- Body-side shell of a toy dinosaur's rigid left arm. An outer shell closes it at the arm's seam plane.
- Datum: shoulder axis on that plane; x rearward, z up, depth toward the body, mm.
- Torso: a flat round pad, 42 across, at depth 5. It has a 3.3 screw hole in its centre and four 9.3 holes at 13 radius, at 45° to x and z.
- Hand: its tenon enters the wrist at x −68 and ends at x −43, from z −54 to −31, 9 deep on this side. Two flanges on it leave 2.75 for a wall, from x −68.4.
- Outer shell: two 5.8 bosses for 2.9 tapping screws end on the seam, at x −35, z −48 and at x −13, z −68.
- A child may pull the hand forward with 90 N, 26 below the axis. The arm must not turn.
- Knocks at −10 °C.
- Make 30,000 a year.

Only 5 mm lie between the seam and the torso, so the upper arm is a shallow tray with a flat 2.5 mm face on the pad. One screw through the shoulder can't stop the arm from turning. Four keys, 9 mm in diameter and 3.5 mm high, therefore stand in the pad's holes. The pull puts 90/4 = 22.5 N along x on each, and 90 × 26/(4 × 13) = 45 N round the screw. On the two most loaded ones these meet at 45° and make 63 N. They are hollow, so they don't sink.

Below the shoulder the body leaves room, and the forearm deepens to 18 mm. The wrist's end wall drops between the hand's flanges and traps the hand without a screw. The forearm's roof over the tenon's end keeps the hand from drooping, and a rib under that end keeps the claws from tipping up.

Two screw wells open toward the body, which hides the heads. The shell is moulded in impact-grade PP, pulled square to the seam.

The model, in build123d:

```python
"""Arm left inner.

The seam lies at Z = 0, with X rearward and Y up; the shoulder axis is at X 306, Y 234.
The shell is drawn toward +Z and mirrored at the end, so that the body is toward -Z.
"""

import math
from collections import namedtuple
from functools import cache
from itertools import combinations
from build123d import *

WALL = 2.5
RIB = 1.8
DRAFT, EDGE, PLAY = 2.5, 1.2, 0.3
LINE_W, LINE_DEEP = 1.6, 0.6  # the panel lines in the armour
Screw = namedtuple("Screw", "d length pilot boss well floor clear")
BIG, SMALL = Screw(4.2, 19, 3.2, 8.0, 9.0, 3.0, 4.6), Screw(2.9, 13, 2.2, 5.8, 6.4, 2.0, 3.3)
Fix = namedtuple("Fix", "at screw meet tab", defaults=(0, 0))
DISC_D = 43
SOCKET_RIM = 4.2
HOOK_W = 8
ELBOW_HOOKS = 95
KEY_TURNS = (45, 135, 225, 315)  # four hollow keys round the shoulder screw take the arm's moment
HIP_KEY_R = 20.5
SHOULDER_PAD, SHOULDER_KEY_R, SHOULDER_KEY_D = 66, 13, 9
HIP = (420, 200)
ARM_Y = 71
SHOULDER, SHOULDER_TOP, ELBOW, ELBOW_SEAT = (306, 234), 22.5, (293, 166), 18
UPPER_ARM = ((307, 267), (286, 256), (274, 228), (273, 192), (285, 160), (312, 158), (325, 188), (335, 234), (328, 257))
WRIST, WRIST_Z = 238, (180, 203)
FOREARM = ((WRIST, 210, 9), (WRIST, 202, 17), (WRIST, 180, 17), (WRIST, 173, 9), (284, 203, 10), (284, 193, 18), (278, 163, 18), (276, 154, 10))
FOREARM_LINE = ((241, 184), (259, 177), (263, 171))
ARM_FIXES = (Fix((271, 186), SMALL), Fix(ELBOW, SMALL))
CUT = Mode.SUBTRACT
FLOOR, SKY, FAR = -7, 400, 1500


def tan(angle):
    return math.tan(math.radians(angle))


def polar(radius, angle, about=(0, 0)):
    return about[0] + radius * math.cos(math.radians(angle)), about[1] + radius * math.sin(math.radians(angle))


def dot(a, b):
    return a[0] * b[0] + a[1] * b[1] + a[2] * b[2]


def minus(a, b):
    return a[0] - b[0], a[1] - b[1], a[2] - b[2]


def cross(a, b):
    return a[1] * b[2] - a[2] * b[1], a[2] * b[0] - a[0] * b[2], a[0] * b[1] - a[1] * b[0]


def unit(a):
    length = math.sqrt(dot(a, a))
    return a[0] / length, a[1] / length, a[2] / length


def solid_of(loops):
    solid = Solid(Shell([Face(Wire.make_polygon(loop)) for loop in loops]))
    return solid if solid.volume > 0 else Solid(solid.wrapped.Complemented())


def trimmed(planes):
    """The face that is left of each plane (normal, distance) when all the others have trimmed it."""
    loops = {}
    for n, d in planes:
        u = unit(cross(n, (1, 0, 0) if abs(n[0]) < 0.8 else (0, 1, 0)))
        v = cross(n, u)
        loop = [tuple(n[k] * d + 2 * FAR * (a * u[k] + b * v[k]) for k in range(3)) for a, b in ((1, 1), (-1, 1), (-1, -1), (1, -1))]
        for m, e in planes:
            if (m, e) != (n, d):
                kept = []
                for p, q in zip(loop, loop[1:] + loop[:1]):
                    s, t = dot(m, p) - e, dot(m, q) - e
                    kept += [p] * (s <= 0)
                    if s * t < 0:
                        kept.append(tuple(a + (b - a) * s / (s - t) for a, b in zip(p, q)))
                loop = kept
        loop = [p for p, q in zip(loop, loop[1:] + loop[:1]) if math.dist(p, q) > 1e-7]
        if len(loop) > 2:
            loops[n, d] = loop
    return loops


@cache
def facet_planes(corners, draft):
    """The facets that span the corners, and drafted sides that fall from their outline."""
    normals = []
    for a, b, c in combinations(corners, 3):
        n = cross(minus(b, a), minus(c, a))
        if abs(n[2]) > 1e-6:
            n = unit(n if n[2] > 0 else (-n[0], -n[1], -n[2]))
            if n[2] > 1.5 * tan(draft) and all(dot(n, minus(p, a)) < 1e-6 for p in corners):
                normals.append((-math.sqrt(dot(*[cross(minus(b, a), minus(c, a))] * 2)), n))
    normals = [n for _, n in sorted(normals)]
    for a, b in combinations(corners, 2):
        for way in (1, -1) * (a[:2] != b[:2]):
            out = unit((way * (b[1] - a[1]), way * (a[0] - b[0]), 0))
            if all(dot(out, minus(p, a)) < 1e-6 for p in corners):
                normals.append(unit((out[0], out[1], tan(draft))))
    kept = []
    for n in normals:
        if all(dot(n, m) < math.cos(math.radians(4)) for m in kept):
            kept.append(n)
    return [(n, max(dot(n, p) for p in corners)) for n in kept]


def facets(corners, wall=0, edge=EDGE, draft=DRAFT, floor=FLOOR):
    """An armour block: flat facets over its corners, drafted sides down to the floor, and its outer edges broken."""
    planes = [(n, d - wall) for n, d in facet_planes(tuple(corners), draft)]
    base = [((0, 0, -1), -floor)]
    if edge and wall <= 0:
        loops = trimmed(planes + base)
        for a, b in combinations([p for p in planes if p in loops], 2):
            shared = [p for p in loops[a] if abs(dot(b[0], p) - b[1]) < 1e-6]
            if len(shared) == 2 and math.dist(*shared) > 4 * edge and dot(a[0], b[0]) < math.cos(math.radians(24)):
                n = unit(tuple(u + v for u, v in zip(a[0], b[0])))
                planes.append((n, dot(n, shared[0]) - edge * math.sqrt(1 - dot(n, a[0]) ** 2)))
    return solid_of(trimmed(planes + base).values())


def inset(outline, by):
    """An outline with its sides moved inward."""
    way = math.copysign(1, sum(p[0] * q[1] - q[0] * p[1] for p, q in zip(outline, [*outline[1:], outline[0]])))
    moved = []
    for o, p, q in zip([outline[-1], *outline], outline, [*outline[1:], outline[0]]):
        a, b = unit((o[1] - p[1], p[0] - o[0], 0)), unit((p[1] - q[1], q[0] - p[0], 0))
        moved.append(tuple(p[k] + way * by * (a[k] + b[k]) / (1 + dot(a, b)) for k in (0, 1)))
    return moved


def slab(outline, z0, z1, draft=0, wall=0):
    """An outline at z0, drawn to z1; with draft it narrows on the way."""
    rings = [[(*p, z) for p in inset(outline, wall + abs(z - z0) * tan(draft))] for z in (z0, z1)]
    sides = [[rings[0][k - 1], rings[0][k], rings[1][k], rings[1][k - 1]] for k in range(len(outline))]
    return solid_of([*rings, *sides])


def rect(x0, x1, y0, y1):
    return (x0, y0), (x1, y0), (x1, y1), (x0, y1)


def strip(a, b, width):
    """The outline of a rib from a to b."""
    n = unit((a[1] - b[1], b[0] - a[0], 0))
    return tuple((p[0] + s * n[0] * width / 2, p[1] + s * n[1] * width / 2) for p, s in ((a, 1), (a, -1), (b, -1), (b, 1)))


def stroke(line, width):
    """The outline of a stroke along a broken line."""
    normals = [unit((a[1] - b[1], b[0] - a[0], 0)) for a, b in zip(line, line[1:])]
    mitres = [[(a[k] + b[k]) / (1 + dot(a, b)) * width / 2 for k in (0, 1)] for a, b in zip([normals[0], *normals], [*normals, normals[-1]])]
    return (*((p[0] + m[0], p[1] + m[1]) for p, m in zip(line, mitres)), *((p[0] - m[0], p[1] - m[1]) for p, m in zip(line[::-1], mitres[::-1])))


def post(at, d, z0, z1, draft=0):
    """A round boss, pin or hole, d across at z0; with draft it narrows toward z1."""
    plane = Plane((*at, z0), (1, 0, 0), (0, 0, 1 if z1 > z0 else -1))
    length = abs(z1 - z0)
    return Solid.make_cone(d / 2, d / 2 - length * tan(draft), length, plane) if draft else Solid.make_cylinder(d / 2, length, plane)


def dome(outline, apex, top, wall=0, full=2.4, flat=0.12, floor=FLOOR):
    """A smooth cushion over a rounded outline, highest over its apex. full: 2 is an ellipse, more is squarer."""
    ring = Edge.make_spline([Vector(*p) for p in outline], periodic=True)
    points = inset([tuple(ring @ (k / 24))[:2] for k in range(24)], wall)
    wires = []
    for k in range(9):
        turn = math.pi / 2 * k / 8
        reach = (abs(math.cos(turn)) ** full + math.sin(turn) ** full) ** (-1 / full)
        rise = math.sin(turn) * reach
        size = flat + (1 - flat) * (math.cos(turn) * reach * (1 - 0.07 * rise))
        z = floor + (top - wall - floor) * (0.97 * rise + 0.03 * k / 8)
        wires.append(Wire([Edge.make_spline([Vector(apex[0] + (x - apex[0]) * size, apex[1] + (y - apex[1]) * size, z) for x, y in points], periodic=True, parameters=list(range(25)))]))
    return Solid.make_loft(wires)


def level(z=0):
    """The core's side of a flat parting."""
    return Solid.make_box(2 * FAR, 2 * FAR, SKY, Plane((-FAR, -FAR, z - SKY)))


def height(shape, at):
    """How high a shape is over a point."""
    return max(p.Z for p, _ in shape.find_intersection_points(Axis((*at, 0), (0, 0, 1))))


Form = namedtuple("Form", "skin room below holes tongues slides", defaults=((), (), ()))


def screw_boss(room, at, screw, end):
    """A boss that reaches from the wall to `end`, and its pilot hole."""
    roof = min(height(room, polar(screw.pilot / 2, a, at)) for a in (10, 130, 250))
    return post(at, screw.boss, end, roof + 25, -0.6), post(at, screw.pilot + 0.1, end - 1, min(roof, end + 10.5 * screw.pilot), 0.55)


def seam(room, fixes, left):
    """The screws across a seam: bosses with pilot holes in the outer shell (`left`); in the inner one, wells with a socket that locates each boss.
    Gives what stands in the room, what the core bores, what the cavity bores, and what reaches past the seam."""
    stands, bores, holes, tongues = [], [], [], []
    for at, screw, meet, tab in fixes:
        if left:
            boss, pilot = screw_boss(room, at, screw, meet + tab / 2)
            stands.append(boss)
            bores.append(pilot)
        else:
            end, outside = tab / 2 - meet, screw.well + 3.4
            stands.append(post(at, outside, end, 90, -0.6))
            holes += [post(at, screw.well, end + screw.floor, 95, -0.6), post(at, screw.clear, end - 0.5, end + screw.floor + 1)]
            if not tab:
                tongues.append(post(at, outside - 3 * tan(0.6), end - 1.5, 0.5, -0.6) - post(at, screw.boss + 0.5, end, end - 2))
            elif end < 0:
                tongues.append(post(at, outside, end, 0.5, -0.6))
    return stands, bores, holes, tongues


def socket(at, d, seat, wall):
    """The raised ring round a disc, and the recess that the disc lies in."""
    return post(at, d + 2 * SOCKET_RIM - 2 * wall, seat + 4.5 - wall, FLOOR, -DRAFT), post(at, d + 2 * PLAY + 2 * wall, seat - wall, seat + 30, -1)


def hook_slots(at, d, seat, turn=0):
    ring = post((0, 0), d + PLAY, seat - 4, seat + 1) - post((0, 0), d - 5.5, seat - 5, seat + 2)
    return list((Pos(*at) * Rot(0, 0, turn) * (ring & slab(rect(-d, d, -HOOK_W / 2 - PLAY, HOOK_W / 2 + PLAY), seat - 5, seat + 2))).solids())


def rib(a, b, z0=FLOOR, z1=95, thick=RIB):
    """A rib whose free edge is at z0."""
    return slab(strip(a, b, thick - 0.4), z0, z1, -0.55)


HIP_KEYS, SHOULDER_KEYS = ([polar(r, turn, at) for turn in KEY_TURNS] for at, r in ((HIP, HIP_KEY_R), (SHOULDER, SHOULDER_KEY_R)))
ARM_INNER, SHOULDER_HEAD = ARM_Y - SHOULDER_PAD, 19
TENON_HALF, TENON_END = 9, WRIST + 25  # the tenon's end lies between a rib and the forearm's roof


@cache
def arm_shape(wall, outer):
    upper = lambda wall: dome(UPPER_ARM, (303, 222), 20, wall, 2.7, 0.3)
    with BuildPart() as shape:
        add(upper(wall))
        if outer:
            ring, recess = socket(ELBOW, DISC_D, ELBOW_SEAT, wall)
            if not wall:
                add([slab(outline, FLOOR + 2, 40) & upper(-0.9) for outline in (((270, 204), (288, 204), (292, 236), (270, 238)), rect(301, 307, 203, 217))])
            add([facets(FOREARM, wall), ring, post(SHOULDER, 25 - 2 * wall, SHOULDER_TOP - wall, 10, -8)])
            add(recess, mode=CUT)
            if not wall:
                add([post(SHOULDER, 18, SHOULDER_TOP - 0.8, 30) - post(SHOULDER, 14, SHOULDER_TOP - 2, 31), slab(stroke(FOREARM_LINE, LINE_W), 8, 30) - facets(FOREARM, LINE_DEEP)], mode=CUT)
        else:
            add(slab(rect(250, 360, 130, 290), ARM_INNER - wall, 40), mode=CUT)
            add([facets(FOREARM, wall), post(ELBOW, DISC_D + 2 * SOCKET_RIM - 2 * wall + 0.8, 13 - wall, FLOOR, -DRAFT)])
            if not wall:
                add([post(at, SHOULDER_KEY_D, ARM_INNER - 1, ARM_INNER + 3.5, 1) for at in SHOULDER_KEYS])
    return shape.part


@cache
def arm_form(outer):
    inside = arm_shape(WALL, outer)
    stands, bores, holes, tongues = seam(inside, ARM_FIXES, outer)
    with BuildPart() as room:
        add(inside)
        add(slab(rect(WRIST - 5, WRIST + 4, *WRIST_Z), TENON_HALF + 0.4, FLOOR, -0.6, -0.15))  # window for the hand's tenon
        add([*stands, post(SHOULDER, BIG.boss + 1.4, FLOOR - 1, 40, -0.6), rib((TENON_END - 1.5, 150), (TENON_END - 1.5, WRIST_Z[0] - 0.3), FLOOR - 1, 40, 2)], mode=CUT)
        if outer:
            add(post(SHOULDER, 13.5, SHOULDER_HEAD - BIG.floor, 40, -0.6), mode=CUT)
        else:
            add([post(at, SHOULDER_KEY_D - 4, 1, ARM_INNER + 1.7, 1) for at in SHOULDER_KEYS])
        add(bores)
    holes.append(post(SHOULDER, BIG.clear, -0.5, 30, -0.55))
    if outer:
        holes += [post(SHOULDER, BIG.well, SHOULDER_HEAD, 30, -0.6), *hook_slots(ELBOW, DISC_D, ELBOW_SEAT, ELBOW_HOOKS)]
    return Form(arm_shape(0, outer), room.part, level(), holes, tongues)


form = arm_form(False)
mirrored = Plane.XY

with BuildPart() as piece:
    add(form.skin)
    add([form.below], mode=CUT)
    if form.room:
        add(form.room, mode=CUT)
    if form.tongues:
        add(list(form.tongues))
    if form.holes or form.slides:
        add([*form.holes, *(core for core, _ in form.slides)], mode=CUT)
    if mirrored:
        mirror(about=mirrored, mode=Mode.REPLACE)

result = piece.part
```
